The turning core of a key cylinder, in a cabinet lock's handle. Depths run inward from the handle's face.

- Handle: roof 2 mm thick, 11.7 mm hole, recessed inside to 14.5 mm across, 0.9 deep.
- Shell: bore 12.1 mm to depth 24, then at least 10.9 mm to 29.3, then an 8 mm hole to 30.9. In the last 3 mm of the wider bore, a rib outside radius 4.1 leaves 130° free; the plug must turn 90°.
- Pawl: starts at 30.9, with a cross notch 1.9 deep. The quarter turn must draw it 3 mm, against 5 N.
- Key: 6.2 x 2 x 21 mm, centred 0.6 mm off the axis, with a groove 0.7 deep of 1 mm radius over the axis.
- Five wafers, 0.8 x 5.2 mm, at 3 mm steps from the key's shoulder, sliding across. Each has a 1.9 mm coil spring 3.65 mm off centre.

Rain may reach it. 100,000 a year.

Cutting five cross slots, a shaped keyway and an off-centre peg would cost too much, so the plug is die-cast zinc, with slides for the slots, and chrome plated.

The body is 12 mm across. A 13.6 mm flange under the handle's roof keeps it in, and an 11 mm nose fills the hole, 0.2 mm below the face.

The wafer slots taper from both sides toward the middle, so the slides can draw out. Each has a round pocket beside it for the spring. The keyway guides the whole blade, has a rib for the key's groove and opens in a funnel. It ends 1.5 mm short of the body's end, so water can't run straight through.

Behind the body, a 40° lug turns in the shell's 130° gap, which gives the 90°. A 3 mm peg stands 1.5 mm off the axis both ways; a quarter turn carries it 3 mm across, and the pawl with it.

The model, in CadQuery:

```python
"""Plug. It turns about the z axis, which points out of the handle; the handle's face lies at z = 21.5, so a depth is 21.5 - z."""

from math import cos, radians, sin
import cadquery as cq

CATCH_Z = -9
WALL = 2
HANDLE_TOP = 21.5
PLUG_D = 12
PLUG_TOP = 21.3
PLUG_NOSE = 11
PLUG_HEAD = 13.6
PLUG_HEAD_T = 0.8
SHANK_D, SHANK_Z, LUG_R, LUG, PEG_D = 7.8, -1.5, 5.2, 40, 3
SHELL_TOP, BORE_Z = HANDLE_TOP - WALL, CATCH_Z + 1.2
PAWL_TOP = CATCH_Z - 0.4
PAWL_DRAW = 3
NOTCH = 1.9
WAFER_T = 0.8
WAFER_W = 5.2
WAFER_PITCH = 3
COIL_D = 1.9
COIL_Y = 3.65
COIL_SEAT = 2.7
CODE = [0, 1, 2, 1, 0]
WAFER_Z = [PLUG_TOP - WAFER_PITCH * (k + 1) for k in range(len(CODE))]
BLADE_L = 21
BLADE_W = 6.2
BLADE_T = 2
KEYWAY_X = 0.6
GROOVE_R = 1
GROOVE_DEPTH = 0.7


def post(x, d, z0, z1, angle=1.5, y=0):
    """A drafted round boss, d across at z0."""
    return cq.Workplane("XY", origin=(x, y, z0)).circle(d / 2).extrude(z1 - z0, taper=angle)


def polar(r, angle):
    return r * cos(radians(angle)), r * sin(radians(angle))


def keyway():  # it guides the whole blade, whose back the wafers' springs lay against it
    middle, wide = KEYWAY_X + 0.1, BLADE_W + 0.4
    profile = (
        cq.Sketch()
        .push([(middle, 0)])
        .rect(wide, BLADE_T + 0.4)
        .reset()
        .push([(0, BLADE_T / 2 - GROOVE_DEPTH + GROOVE_R)])  # the ward runs in the key's groove
        .circle(GROOVE_R - 0.25, mode="s")
        .reset()
    )
    hole = (
        cq.Workplane("XY", origin=(0, 0, PLUG_TOP))
        .placeSketch(profile)
        .extrude(-(BLADE_L + 0.3), taper=0.3)
    )
    top, depth = BLADE_T / 2 + 1.1, 1.2
    funnel = (  # a funnel leads the key in
        cq.Workplane("YZ", origin=(middle, 0, PLUG_TOP))
        .polyline([(-top, 0), (top, 0), (top - depth, -depth), (depth - top, -depth)])
        .close()
        .extrude(wide / 2, both=True)
    )
    return hole.union(funnel)


def spring_pockets():
    return (
        cq.Workplane("YZ", origin=(-PLUG_D / 2, 0, 0))
        .pushPoints([(COIL_Y, z) for z in WAFER_Z])
        .circle(COIL_D / 2 + 0.2)
        .extrude(COIL_SEAT + PLUG_D / 2, taper=0.6)
    )


plug = cq.Workplane("XY", origin=(0, 0, SHANK_Z)).circle(PLUG_D / 2).extrude(SHELL_TOP - SHANK_Z)
for d, height in ((PLUG_HEAD, PLUG_HEAD_T), (PLUG_NOSE, PLUG_TOP - SHELL_TOP)):
    plug = plug.union(cq.Workplane("XY", origin=(0, 0, SHELL_TOP)).circle(d / 2).extrude(height))
plug = plug.faces(">Z").edges().chamfer(0.3)
plug = plug.union(post(0, SHANK_D, SHANK_Z, PAWL_TOP + 0.3, 1))

# stop lug
lug = (
    cq.Workplane("XY", origin=(0, 0, SHANK_Z))
    .moveTo(0, 0)
    .lineTo(*polar(LUG_R, -LUG / 2))
    .threePointArc((LUG_R, 0), polar(LUG_R, LUG / 2))
    .close()
    .extrude(BORE_Z + 0.3 - SHANK_Z, taper=1)
)
plug = plug.union(lug)

# a quarter turn of this peg draws the pawl
plug = plug.union(post(PAWL_DRAW / 2, PEG_D, PAWL_TOP + 0.3, PAWL_TOP - NOTCH + 0.2, 1, y=-PAWL_DRAW / 2))

plug = plug.cut(keyway()).cut(spring_pockets())
for side in (-1, 1):
    slots = (
        cq.Workplane("YZ", origin=(side * PLUG_D / 2, 0, 0))
        .pushPoints([(0, z) for z in WAFER_Z])
        .rect(WAFER_W + 0.35, WAFER_T + 0.4)
        .extrude(-side * PLUG_D / 2, taper=1)
    )
    plug = plug.cut(slots)

result = plug
```
